Each of a pool cleaner's two windows needs a dark surround that hides the gap between the clear pane and the cover, which makes 60,000 surrounds a year. The opening is an eye shape of about 121 x 32 mm in a 2.5 mm wall bowed along the eye's length to a radius of 160 mm, hollow side out; the pane stands 0.9 mm inside its edge all round, flush with the wall's front, and behind the wall the pane's flange has a recess 0.8 mm deep that reaches 1 mm beyond the opening. The surround goes in before the pane, must stay put with no load but handling, and lives in chlorinated water and sun.

A part that must stretch into a closed opening and then stay there wants to be rubber, and EPDM stands chlorine and sunlight. It is compression moulded to the 160 mm bow, so it lies flat on the wall without being forced. A split ring in the mould forms the outer groove.

The groove is 2.5 mm wide and takes the wall's edge. The front lip is 0.9 mm thick and 2.1 mm wide: 0.6 mm lies on the wall, 0.9 mm spans the gap and 0.6 mm covers the pane's edge. The back lip is 0.8 mm thick and reaches 0.8 mm behind the wall, so it fits the recess in the pane's flange with 0.2 mm to spare round its edge. Once the pane is in, that lip is shut in and the rim cannot be pulled out from the front.

CAD program (FreeCAD, mm):

```python
"""Pane rim. Its groove grips the wall's edge, and its front lip covers the gap to the pane."""

import math

import FreeCAD as App
import Part
from FreeCAD import Vector

WALL = 2.5
EYE_BOW = 160
EYE_L, EYE_UP, EYE_DOWN, EYE_TIP_R = 122, 14, 19.5, 3
RIM_W, RIM_LIP, RIM_LIP_T = 2.1, 0.6, 0.9
RIM_BACK_LIP = 0.8
RIM_BACK_T = 0.8


def lens(grow):
    """An eye's outline, grown from the outer edge of its rubber rim."""
    tip = EYE_L / 2 + EYE_TIP_R
    up_r = (tip**2 + EYE_UP**2) / (2 * EYE_UP)
    down_r = (tip**2 + EYE_DOWN**2) / (2 * EYE_DOWN)
    up_y = EYE_UP - up_r
    down_y = down_r - EYE_DOWN

    # Centre of the right tip's rounding, which touches both long arcs
    a, b = up_r - EYE_TIP_R, down_r - EYE_TIP_R
    y = (a**2 - b**2 + down_y**2 - up_y**2) / (2 * (down_y - up_y))
    x = math.sqrt(a**2 - (y - up_y)**2)

    r = EYE_TIP_R + grow
    top = Vector(x + x / a * r, y + (y - up_y) / a * r, 0)
    bottom = Vector(x + x / b * r, y + (y - down_y) / b * r, 0)
    top_left = Vector(-top.x, top.y, 0)
    bottom_left = Vector(-bottom.x, bottom.y, 0)
    arcs = [
        Part.Arc(top_left, Vector(0, EYE_UP + grow, 0), top),
        Part.Arc(top, Vector(x + r, y, 0), bottom),
        Part.Arc(bottom, Vector(0, -EYE_DOWN - grow, 0), bottom_left),
        Part.Arc(bottom_left, Vector(-x - r, y, 0), top_left),
    ]
    return Part.Face(Part.Wire([arc.toShape() for arc in arcs]))


def bow_cylinder(height):
    """The cylinder that the wall's front follows, at a height over that front."""
    cylinder = Part.makeCylinder(EYE_BOW - height, 80)
    cylinder.Placement = App.Placement(Vector(0, 40, EYE_BOW), App.Rotation(Vector(1, 0, 0), 90))
    return cylinder


def bowed(outline, inner, outer):
    """A layer of an eye, between two heights over the wall's front; z points outward."""
    body = outline.translated(Vector(0, 0, inner - 1)).extrude(Vector(0, 0, 30))
    return body.common(bow_cylinder(inner)).cut(bow_cylinder(outer))


rim = bowed(lens(0), 0, RIM_LIP_T)
rim = rim.fuse(bowed(lens(-RIM_LIP), -WALL, 0))
rim = rim.fuse(bowed(lens(RIM_BACK_LIP - RIM_LIP), -WALL - RIM_BACK_T, -WALL)).removeSplitter()
rim = rim.cut(bowed(lens(-RIM_W), -WALL, WALL))
rim = rim.cut(bowed(lens(RIM_LIP - RIM_W), -2 * WALL, 0))

result = rim.removeSplitter()
Part.show(result)
```
